On a manual tyre changer, this part carries a swing arm on a fixed steel post, 48 mm in diameter, and lets it make full turns by hand and lift off between wheels. Measured upward from its resting face, a flat plastic ring of 60 mm outside and 50 mm inside diameter, the arm's axis lies at 211 mm and the post ends at 257 mm; the arm is a 32 mm square steel tube whose end is hollowed to a 30 mm radius to meet this part's side. A tyre presses down on the arm with 1,000 N, 300 mm from the post's axis, in a damp garage, and 4,000 are needed a year.

The load tips the arm with 300 N·m, and only the post can answer it, so length matters most. At 235 mm each end bears on the post with 1.3 kN. It also leaves 8 mm above the arm's top for the weld.

I saw it from 60 x 5 mm S355 tube: the outside fits the arm's hollowed end, and the 50 mm bore gives 2 mm of play before coating, without machining. That play lets the arm tip about 2.5 mm at the load. The foot is faced on a lathe to run flat on the ring. Its bore gets a 2 mm chamfer that finds the post when the user drops the arm on, and its outer edge is broken by 0.5 mm. A flat land 2.5 mm wide remains, about 440 mm², so 1,000 N presses on the ring with 2.3 MPa in the mean, and harder on one side while the arm is tipped. After welding it is powder coated.

The part in FreeCAD (millimetres):

```python
"""Pivot sleeve."""

import FreeCAD as App
import Part
from FreeCAD import Vector

EDGE = 0.5
PIVOT_L = 235
PIVOT_D, PIVOT_WALL, LEAD_IN = 60, 5, 2  # the bore takes the stand's 48 mm post

outer_r = PIVOT_D / 2
bore_r = outer_r - PIVOT_WALL

profile = Part.makePolygon([
    Vector(bore_r + LEAD_IN, 0, 0),
    Vector(outer_r - EDGE, 0, 0),
    Vector(outer_r, 0, EDGE),
    Vector(outer_r, 0, PIVOT_L),
    Vector(bore_r, 0, PIVOT_L),
    Vector(bore_r, 0, LEAD_IN),
    Vector(bore_r + LEAD_IN, 0, 0),
])
pivot = Part.Face(profile).revolve(Vector(0, 0, 0), Vector(0, 0, 1), 360)

result = pivot
Part.show(result)
```
